An installer clamps the line wire of a 10 A cable plug to this piece with a screwdriver. Sizes in mm: y back from the rear face of the plastic pin carrier, x from the screw's axis, positive away from the plug's middle.
1. The pin's tang comes up through it at x −1.15, y 2.3. It is 2.1 square when upset and has metal for a plate of 1.2. The pin's slot in the carrier is 2 wide.
2. An M3x5 screw stands upright at y 7.5, over a 6.5 square washer. It needs at least four turns of thread.
3. The chamber runs from x −3.4 to 3.5. A seat under the piece, y 9.9 to 11.1, takes the driver's push.
4. A 50 N pull on the pin must pass into the carrier's rear face.
5. 500,000 a year.

A flat plate does all of this without a bend. I cut it from 1.2 mm brass strip in a progressive die and nickel plate it.

Four turns of M3 need 2 mm, and the plate alone gives 2.4 turns. The die therefore draws a collar 4.2 across below the screw hole and taps it: 2.3 mm in all, 4.6 turns.

The plate is 6.6 wide, which nearly fills the chamber and backs the washer's full width. It is 10.8 long, so its end rests over the seat. The square hole for the tang leaves 1.1 mm at the side and 1.25 in front. Beside it (6.6 − 2.1) x 1.2 = 5.4 mm² carries the 10 A, at 1.9 A/mm².

The front edge takes the pull. Less its rounded corners and the pin's slot, 3.4 mm of it bears on the carrier, and 50 N gives 12 MPa.

The model, in FreeCAD:

```python
"""Line terminal. Its upper face lies at z = 0."""

import FreeCAD as App
import Part
from FreeCAD import Vector

PLAY = 0.1
RECESS_DEPTH = 17
PIN_T = 2
PIN_PITCH = 14
WALL = 2
GRIP_W = 27.3
ROOM_W = GRIP_W - 2 * WALL
PLATE_T = 3
PLATE_END = RECESS_DEPTH + PLATE_T
TANG_AT = 5.3
RIVET_W = PIN_T + PLAY
TERMINAL_T, TERMINAL_W, TERMINAL_R, COLLAR_H = 1.2, 6.6, 0.6, 1.1
THREAD_D = 3
POWER_SCREW_AT = 27.5
TERMINAL_X = ROOM_W / 2 - 2 * PLAY - TERMINAL_W / 2

# The front edge, y = 0, bears on the carrier's back.
rivet = (PIN_PITCH / 2 - TERMINAL_X, PLATE_T - TANG_AT)
screw = (0, PLATE_END - POWER_SCREW_AT)
length = TERMINAL_W / 2 - screw[1]

terminal = Part.makeBox(
    TERMINAL_W, length, TERMINAL_T, Vector(-TERMINAL_W / 2, -length, -TERMINAL_T)
)
upright = [e for e in terminal.Edges if e.BoundBox.ZLength > TERMINAL_T / 2]
terminal = terminal.makeFillet(TERMINAL_R, upright)

rivet_hole = Part.makeBox(
    RIVET_W,
    RIVET_W,
    TERMINAL_T + 2,
    Vector(rivet[0] - RIVET_W / 2, rivet[1] - RIVET_W / 2, -TERMINAL_T - 1),
)
terminal = terminal.cut(rivet_hole)

bottom = -(TERMINAL_T + COLLAR_H)
collar = Part.makeCylinder(
    (THREAD_D + TERMINAL_T) / 2, COLLAR_H, Vector(*screw, bottom)
)
thread = Part.makeCylinder(
    THREAD_D / 2, TERMINAL_T + COLLAR_H + 2, Vector(*screw, bottom - 1)
)
terminal = terminal.fuse(collar).cut(thread)

result = terminal
Part.show(result)
```
